- Core of an inductive roughness pickup: carries stylus lever, coils and plug. 1,500 a year.
- Datum, mm: x rearward from the barrel cover's front, y and z from its axis, z up.
- Cover: bore ⌀8.7, x 0–45.
- Nose piece: two upright flats 4.96 apart, x 2.5–4.5.
- Lever: ⌀1 arm at z −3.1, back to x 36.4, moving ±0.25. Its block, 4.2 wide, x 5–9, hangs from a leaf 3.2 wide at z 0.8 that bends at x 10; M1.6 screw at x 13.
- Coil former: ⌀4.96 x 4.8, upright at x 35, base at z −1.7, adjustable ±0.3.
- Holder: bore ⌀6, 10 deep from x 45; ⌀1 pin at x 51.5, above z 1.3.
- Plug insert: ⌀4.96, x 45–49. Its ⌀0.5 pins reach x 40.5, where coil leads are soldered.
- Load: 5 N across the nose at x −20.5.

Everything is set out about one axis, so I turn the piece from 303 bar in one form with its plug sleeve, then mill the openings. The body is ⌀8.66, leaving a glue gap in the cover. The sleeve is ⌀5.97, bored ⌀5, and ends at x 54.8, so the shoulder seats first. A 1.05 mm slot in its top takes the pin.

A flat at z 1.2 opens the top. In front, a 5 mm fork holds the nose piece's flats and gives the lever's block 0.4 mm each side. Behind it, a groove 3.22 mm wide keeps the leaf straight. A 3 mm channel below clears the arm.

The ⌀5 seat for the coil former has its floor at z −2.0, which allows the 0.3 mm of downward setting. A through window at x 38.5–43 lets an iron reach the pins from above and below.

At the sleeve's root the push gives 5 × 65.5/10.6 = 31 MPa.

The part in build123d (millimetres):

```python
"""Pickup frame."""

import math
from build123d import *

BARREL_L, BARREL_BORE, GLUE_GAP = 45, 8.7, 0.04  # cover of the pickup
TONGUE_X = 2.5  # from here the nose piece has two flats, which key it in the frame's fork
ROCKER_X = 5
ROCKER_L = 4
FLAT_Z, FLAT_END, FORK_W, FORK_R, LEAD_WAY_D = 1.2, 43, 5, 1.6, 4  # pickup frame
SOLDER_X = (38.5, FLAT_END)  # window through it, in which the coils' leads are soldered to the pins from above and below
CHANNEL_W, CHANNEL_TOP = 3, -1.8  # way of the stylus arm; behind the bobbin it is cut through for the leads
PIVOT_W = 3.2
PIVOT_FREE = 2
PIVOT_Z, PIVOT_SEAT_W = 0.8, PIVOT_W + 0.02  # grooves in frame and rocker keep it in line, and keep its clamps from turning
PIVOT_X = ROCKER_X + ROCKER_L + PIVOT_FREE / 2
PIVOT_L, PIVOT_SCREW_X = 2 * ROCKER_L + PIVOT_FREE, (ROCKER_L + PIVOT_FREE) / 2
COIL_X = 35
BOBBIN_Z = -1.7
BOBBIN_D = 5
CHEEK_T = 0.6
COIL_H = 1.5
BOBBIN_SET = 0.3  # it slides so far each way, and is bonded where the bridge is balanced with the tip held level with the skid
BOBBIN_H = 3 * CHEEK_T + 2 * COIL_H
SLEEVE_D = 6
SLEEVE_PLAY = 0.03
SLEEVE_L = 10
SLEEVE_BORE = 5
SLEEVE_END = BARREL_L + SLEEVE_L - 0.2  # the shoulder seats before the sleeve's end
GUIDE_PIN_X = 6.5
GUIDE_PIN_D = 1
GUIDE_SLOT_W = 1.05
PLUG_PIN_X = BARREL_L - 4.5  # the sleeve meets the guide pin before the pins meet their contacts
CHAMFER = 0.2
LEAD_IN = 0.4  # length of the chamfer on what enters a bore
FINE = 1.6
STANDING = (Align.CENTER, Align.CENTER, Align.MIN)
CUT = Mode.SUBTRACT


def tan(degrees):
    return math.tan(math.radians(degrees))


def both(half):
    return -half, half


def block(x, y, z, mode=Mode.ADD):
    """A box between two limits on each axis."""
    with Locations((sum(x) / 2, sum(y) / 2, sum(z) / 2)):
        Box(abs(x[1] - x[0]), abs(y[1] - y[0]), abs(z[1] - z[0]), mode=mode)


def rod(d, start, way, length, mode=Mode.ADD):
    with Locations(Plane(start, z_dir=way)):
        Cylinder(d / 2, length, align=STANDING, mode=mode)


def bore(d, start, way, depth):
    rod(d, start, way, depth, CUT)


def drilled(d, start, way, depth):
    """A blind hole that ends in the drill's point."""
    bore(d, start, way, depth)
    with Locations(Plane(start, z_dir=way).offset(depth)):
        Cone(d / 2, 0, d / 2 / tan(59), align=STANDING, mode=CUT)


def outline(plane, points):
    with BuildSketch(plane) as sketch:
        with BuildLine():
            Polyline(*points, close=True)
        make_face()
    return sketch.sketch


def turned(points, axis=Axis.X, mode=Mode.ADD):
    """Revolves (length, radius) points about x, or (radius, height) points about z."""
    revolve(outline(Plane.XZ, points), axis, mode=mode)


def drafted(x, y, z, taper, radius=0, mode=Mode.ADD):
    """A block that has its sizes at z[0] and narrows by the taper toward z[1]."""
    with BuildPart(mode=Mode.PRIVATE) as prism:
        block(x, y, z)
        if radius:
            fillet(prism.edges().filter_by(Axis.Z), radius)
        if taper:
            draft(prism.faces().filter_by(Axis.Z, reverse=True), Plane((0, 0, z[0]), z_dir=(0, 0, z[1] - z[0])), taper)
    add(prism.part, mode=mode)


r, sleeve, end = (BARREL_BORE - GLUE_GAP) / 2, (SLEEVE_D - SLEEVE_PLAY) / 2, SLEEVE_END
with BuildPart() as frame:
    turned([(TONGUE_X, 0), (TONGUE_X, r - CHAMFER), (TONGUE_X + LEAD_IN, r), (BARREL_L - CHAMFER, r), (BARREL_L, r - CHAMFER), (BARREL_L, sleeve),
            (end - LEAD_IN, sleeve), (end, sleeve - CHAMFER), (end, 0)])
    bore(SLEEVE_BORE, (BARREL_L, 0, 0), (1, 0, 0), SLEEVE_L)
    drilled(LEAD_WAY_D, (end, 0, 0), (-1, 0, 0), end - PLUG_PIN_X)  # way for the pins
    block((0, FLAT_END), both(r), (FLAT_Z, r), CUT)
    block((0, COIL_X), both(CHANNEL_W / 2), (-r, CHANNEL_TOP), CUT)
    block((COIL_X, PLUG_PIN_X), both(CHANNEL_W / 2), both(r), CUT)  # way for the coils' leads
    for x in ((0, PIVOT_X + PIVOT_FREE / 2), SOLDER_X):
        drafted(x, both(FORK_W / 2), both(r), 0, FORK_R, CUT)
    with BuildSketch(Plane.XY.offset(PIVOT_Z)):  # seat of the pivot leaf
        with Locations((PIVOT_X, 0)):
            SlotCenterToCenter(PIVOT_L, PIVOT_SEAT_W)
    extrude(amount=r, mode=CUT)
    bore(FINE, (PIVOT_X + PIVOT_SCREW_X, 0, PIVOT_Z), (0, 0, -1), PIVOT_Z - CHANNEL_TOP)
    bore(BOBBIN_D, (COIL_X, 0, BOBBIN_Z - BOBBIN_SET), (0, 0, 1), BOBBIN_H)
    with BuildSketch():  # takes the holder's guide pin
        with Locations((BARREL_L + SLEEVE_L, 0)):
            SlotCenterToCenter(2 * (SLEEVE_L - GUIDE_PIN_X) + GUIDE_PIN_D, GUIDE_SLOT_W)
    extrude(amount=r, mode=CUT)

result = frame.part
```
